Two axes cross in a robot's wrist, and this part holds them together: it swings between fork cheeks 64 mm apart and carries the tool drive in front. From the crossing, x is the bend axis. At x = −30 to −23 sits a bearing 80 mm outside; at x = −21 the bend reducer's output is screwed on, with eight M4 on a 19.5 mm circle and a 10 mm pilot hole. From x = +30 a shaft cartridge with a 26 mm spigot enters, held by four M4 on a 44 mm circle. Ahead, a 76 mm nose seats at 54 mm with a 56 mm spigot and four M4 on a 65 mm circle. Behind it the tool reducer's 50 mm carrier seats at 42 mm, with four M3 on a 44 mm circle and a 23.5 mm barrel. Mitre gears mesh at the crossing in grease. Peak torques are 29 N m in bend and 23 N m at the tool. We build 800 a year.

The body is a block with two crossing bores, and every gram of it hangs at the end of the arm. A356, sand-cast with the crossing bores cored, leaves little to cut; the seats are then machined, the piece tumbled and painted.

Its outline at the parting is a 44 mm radius round the bend axis, running forward to a face that matches the 76 mm nose. Draft leaves about 3.4 mm of wall outside the large bearing. It is 60 mm wide, which leaves 2 mm to each cheek. That width is tight: the nose's 56 mm seat, 4 mm deep, leaves only 2 mm at the sides.

An 8 mm wall separates the bend reducer from the gear room. It takes the reducer's eight screws, and a small spigot left standing on it centres the output.

The gear room has a grease inlet below and an outlet on top. Two more ports, an inlet and an outlet, serve the bend reducer.

The model, in build123d:

```python
"""Wrist body."""

import math
from functools import cache
from build123d import *

DRAFT, STOCK = 1.2, 2.5
PLAY = 0.04
HOUSED = 0.015
PITCH = {3: 0.5, 4: 0.7, 5: 0.8, 6: 1, 8: 1.25, 10: 1.5}
HEAD_ROOM = {3: 6.5, 4: 8, 5: 10, 6: 11, 8: 14, 10: 18}
X, Y, Z = Vector(1, 0, 0), Vector(0, 1, 0), Vector(0, 0, 1)
SIDES = (1, -1)
WAVE_B = (27, 2, 10, 43.5, 12.5, 60, 5, 8, (4, 19.5, 8), (3, 54, 8))
WAVE_T = (25, 3, 10, 36, 24, 50, 6, 8, (4, 17, 6), (3, 44, 4))  # four of the ring's eight holes are used and drawn
WRIST_R = 44
WRIST_HALF = 30
WRIST_FACE = 54
NOSE_D = 76
NOSE_PCD = 65
B_BEARING = (65, 80, 7)
B_FLEX_FACE = 21
T_SPLINE_AT = 46
CARTRIDGE_SPIGOT = 26
CARTRIDGE_PCD = 44


def frame(at, z=Z, x=None, spin=0):
    """A place with its z along a direction."""
    z = Vector(z).normalized()
    return Plane(at, x_dir=x or (Y if abs(z.X) > 0.9 else X), z_dir=z).location * Rot(0, 0, spin)


def moved(place, *point):
    return (place * Pos(*point)).position


def turned_by(place, way):
    return moved(place, *way) - place.position


def ring_of(pcd, count, centre=(0, 0, 0), normal=Z, start=0):
    """Points of a bolt circle."""
    return [moved(frame(centre, normal, spin=start + 360 * k / count), pcd / 2, 0, 0) for k in range(count)]


def cup_ring(wave, centre, normal=Z):
    """The screws of a flexspline."""
    return ring_of(*wave[8][1:], centre, normal)


def section(points, edge=0.5):
    """Half section through (diameter, z) points, counter-clockwise. Outside corners are broken by edge, or by a third number."""
    flat, out = [Vector(p[0] / 2, 0, p[1]) for p in points], []
    for k, here in enumerate(flat):
        back, on = flat[k - 1] - here, flat[(k + 1) % len(flat)] - here
        outside = here.X > 0 and back.cross(on).Y > 0 and abs(back.dot(on)) < 1e-6
        size = points[k][2] if len(points[k]) > 2 else min(edge, math.floor(min(back.length, on.length) / 0.3) / 10) * outside
        out += [here + back.normalized() * size, here + on.normalized() * size] if size else [here]
    return Face(Wire.make_polygon(out))


def outline(points, plane=Plane.XY):
    """A polygon through (u, v, corner radius) points."""
    flat, arcs = [Vector(p[0], p[1]) for p in points], []
    for k, here in enumerate(flat):
        back, on = (flat[k - 1] - here).normalized(), (flat[(k + 1) % len(flat)] - here).normalized()
        r, half = points[k][2] if len(points[k]) > 2 else 0, math.radians(back.get_angle(on)) / 2
        arcs.append((here + back * (r / math.tan(half)), here + (back + on).normalized() * (r / math.sin(half) - r), here + on * (r / math.tan(half))) if r else (here,) * 3)
    return joined(arcs, plane)


def wrapped(circles, plane=Plane.XY):
    """The outline of a band laid counter-clockwise round (u, v, radius) circles; one of negative radius presses it in."""
    normals, arcs = [], []
    for (u, v, r), (u1, v1, r1) in zip(circles, circles[1:] + circles[:1]):
        normals.append(math.atan2(v1 - v, u1 - u) - math.acos((r - r1) / math.hypot(u1 - u, v1 - v)))
    for k, (u, v, r) in enumerate(circles):
        sweep = (normals[k] - normals[k - 1]) % math.tau - math.tau * (r < 0)
        arcs.append(tuple(Vector(u + r * math.cos(a), v + r * math.sin(a)) for a in (normals[k - 1] + sweep * f for f in (0, 0.5, 1))))
    return joined(arcs, plane)


def joined(arcs, plane):
    edges = []
    for (a, b, c), following in zip(arcs, arcs[1:] + arcs[:1]):
        edges += [Edge.make_three_point_arc(a, b, c)] if (a - c).length > 1e-6 else []
        edges += [Edge.make_line(c, following[0])] if (c - following[0]).length > 1e-6 else []
    return Face(Wire(edges)).transform_shape(plane.reverse_transform)


def oblong(u0, u1, v0, v1, r=0, plane=Plane.XY):
    return outline([(u0, v0, r), (u1, v0, r), (u1, v1, r), (u0, v1, r)], plane)


def drafted(sketch, way, back, on, edge=0, draft=DRAFT):
    """A cast body: the sketch lies in the parting, and is drawn out both ways with draft and rounded end edges."""
    straight = Solid.extrude(sketch, way * on), Solid.extrude(sketch, way * -back) if back else None
    halves = []
    for half, sign in zip(straight, SIDES):
        if half:
            walls = [f for f in half.faces() if abs(f.normal_at().dot(way)) < 0.5]
            half = half.draft(walls, Plane(sketch.center(), z_dir=way * sign), draft)
            halves.append(half.fillet(edge, half.faces().sort_by(Axis((0, 0, 0), way * sign))[-1].edges()) if edge else half)
    return halves[0].fuse(*halves[1:]) if back else halves[0]


def slab(sketch, half, edge=0):
    """A cast body across the arm, parted in the middle."""
    return drafted(sketch, X, half, half, edge)


def rod(d, at, way, length, d_end=None):
    plane = Plane(at, z_dir=way)
    return Solid.make_cone(d / 2, d_end / 2, length, plane) if d_end else Solid.make_cylinder(d / 2, length, plane)


def plain(points, along, d, depth, head=0, sunk=0):
    """Through holes, counterbored if head is given."""
    return [dict(kind="hole", at=Vector(p), along=along, d=d, depth=depth, head=head, sunk=sunk) for p in points]


def tapped(points, along, m, depth, through=False, spot=0, fine=0):
    """Tapped holes; spot is a spot face that deep, from which the depth counts; fine is a pitch other than the coarse one."""
    pitch = fine or PITCH[m]
    drilled = depth if through else depth + math.ceil(4 * pitch) / 2
    return [dict(kind="hole", at=Vector(p) - along * spot, along=along, d=round(m - pitch, 1), depth=drilled + spot, tap=m, pitch=pitch, tap_depth=depth + spot, blind=not through, head=HEAD_ROOM[m] if spot else 0, sunk=spot) for p in points]


def port(points, along, m, depth, spot=0):
    """Grease holes, tapped at the mouth for a plug."""
    return [cut | {"depth": depth + spot} for cut in tapped(points, along, m, m + 3, spot=spot)]


def seat(at, along, d, depth, open_to=0, spigot=0, fit=False):
    """A round recess. open_to: the hole that is there already; spigot: what is left standing; fit: finished to H7, or to N7 where it grips a bearing, with a lead-in."""
    return [dict(kind="seat", at=Vector(at), along=along, d=d, depth=depth, open_to=open_to, spigot=spigot, fit=fit)]


def flat(at, along, across, long, wide, stock=STOCK):
    """An open face that ends at "at"."""
    return [dict(kind="flat", at=Vector(at) - along * stock, along=along, across=across, long=long, wide=wide, depth=stock, r=0)]


def cutter(cut):
    """What one feature takes away."""
    if cut["kind"] in ("pocket", "flat"):
        sketch = oblong(-cut["long"] / 2, cut["long"] / 2, -cut["wide"] / 2, cut["wide"] / 2, cut["r"])
        return Solid.extrude(sketch, Z * cut["depth"]).moved(frame(cut["at"], cut["along"], cut["across"]))
    d, depth = cut["d"], cut["depth"]
    if cut["kind"] == "seat":
        lead, inner = 0.5 * cut["fit"], cut["spigot"]
        wall = [(d + 2 * lead, 0), (d, lead), (d, depth)] if lead and not inner else [(d, 0), (d, depth)]
        points = [(inner, 0), *wall, (inner, depth)]
    else:
        wide, deep = (cut["tap"], cut["tap_depth"]) if "tap" in cut else (cut["ream"], cut["ream_depth"]) if "ream" in cut else (d, depth)
        mouth = [(cut["head"], 0), (cut["head"], cut["sunk"]), (wide, cut["sunk"])] if cut["head"] else [(wide, 0)]
        end = [(d, deep), (d, depth), (0, depth + 0.3 * d)] if cut.get("blind") else [(0, depth)]
        points = [(0, 0), *mouth, (wide, deep), *end]
    return Solid.revolve(section(points, 0), 360, Axis.Z).moved(frame(cut["at"], cut["along"]))


def machine(cuts):
    """Faces and seats one after the other, then all holes."""
    for cut in cuts:
        if cut["kind"] != "hole":
            add(cutter(cut), mode=Mode.SUBTRACT)
    for way in dict.fromkeys(tuple(cut["along"]) for cut in cuts if cut["kind"] == "hole"):
        add([cutter(cut) for cut in cuts if cut["kind"] == "hole" and tuple(cut["along"]) == way], mode=Mode.SUBTRACT)


WRIST_PLUG = (6, -14, -WRIST_R + 2)
WRIST_OUTLET = port([(WRIST_PLUG[0], 0, WRIST_R)], -Z, 5, 33)  # of the mitre gears' grease
B_PORT_X, B_PORT_RADIUS, B_PORT_WAYS = -16, 29, [turned_by(Rot(angle, 0, 0), Y) for angle in (90, -45)]  # inlet and outlet of the B reducer's grease
B_PORTS = [cut for way in B_PORT_WAYS for cut in port([X * B_PORT_X + way * WRIST_R], -way, 5, WRIST_R - B_PORT_RADIUS + 2)]
WRIST_CUTS = (
    flat((-WRIST_HALF, -6, 0), X, Y, 104, 92)
    + seat((-WRIST_HALF, 0, 0), X, B_BEARING[1] - HOUSED, B_BEARING[2], fit=True)
    + seat((B_BEARING[2] - WRIST_HALF, 0, 0), X, 74, WRIST_HALF - B_BEARING[2] - B_FLEX_FACE, spigot=WAVE_B[2] - PLAY, fit=True)
    + tapped(cup_ring(WAVE_B, (-B_FLEX_FACE, 0, 0), X), X, 4, 8, through=True)
    + flat((WRIST_HALF, -6, 0), -X, Y, 104, 92)
    + seat((WRIST_HALF, 0, 0), -X, CARTRIDGE_SPIGOT, WRIST_HALF + 13, fit=True)
    + tapped(ring_of(CARTRIDGE_PCD, 4, (WRIST_HALF, 0, 0), X, 45), -X, 4, 9)
    + flat((0, -WRIST_FACE, 0), Y, X, 64, 80, 3)
    + seat((0, -WRIST_FACE, 0), Y, 56, 4, fit=True)
    + seat((0, 4 - WRIST_FACE, 0), Y, WAVE_T[5], WRIST_FACE - T_SPLINE_AT, fit=True)
    + seat((0, 4 - T_SPLINE_AT, 0), Y, CARTRIDGE_SPIGOT - 2, T_SPLINE_AT - 6)
    + tapped(ring_of(*WAVE_T[9][1:], (0, 4 - T_SPLINE_AT, 0), Y, 45), Y, 3, 7)
    + tapped(ring_of(NOSE_PCD, 4, (0, -WRIST_FACE, 0), Y, 45), Y, 4, 9)
    + port([WRIST_PLUG], Z, 8, 33, spot=3) + WRIST_OUTLET
    + B_PORTS + plain([way * B_PORT_RADIUS - X * B_FLEX_FACE for way in B_PORT_WAYS], X, 4, B_FLEX_FACE + B_PORT_X - 1)
)


@cache
def wrist_body():
    front, high = WRIST_FACE + 2 - 5, NOSE_D / 2 - 5
    return slab(wrapped([(0, 0, WRIST_R), (-front, high, 5), (-front, -high, 5)], Plane.YZ), WRIST_HALF + STOCK, 4)


def wrist_core():
    return rod(20, (-8, 0, 0), X, WRIST_HALF + 32, 19).fuse(rod(18, (0, 0, 0), -Y, WRIST_FACE + 28, 17))


with BuildPart() as piece:
    add(wrist_body())
    add(wrist_core(), mode=Mode.SUBTRACT)
    machine(WRIST_CUTS)

result = piece.part
```
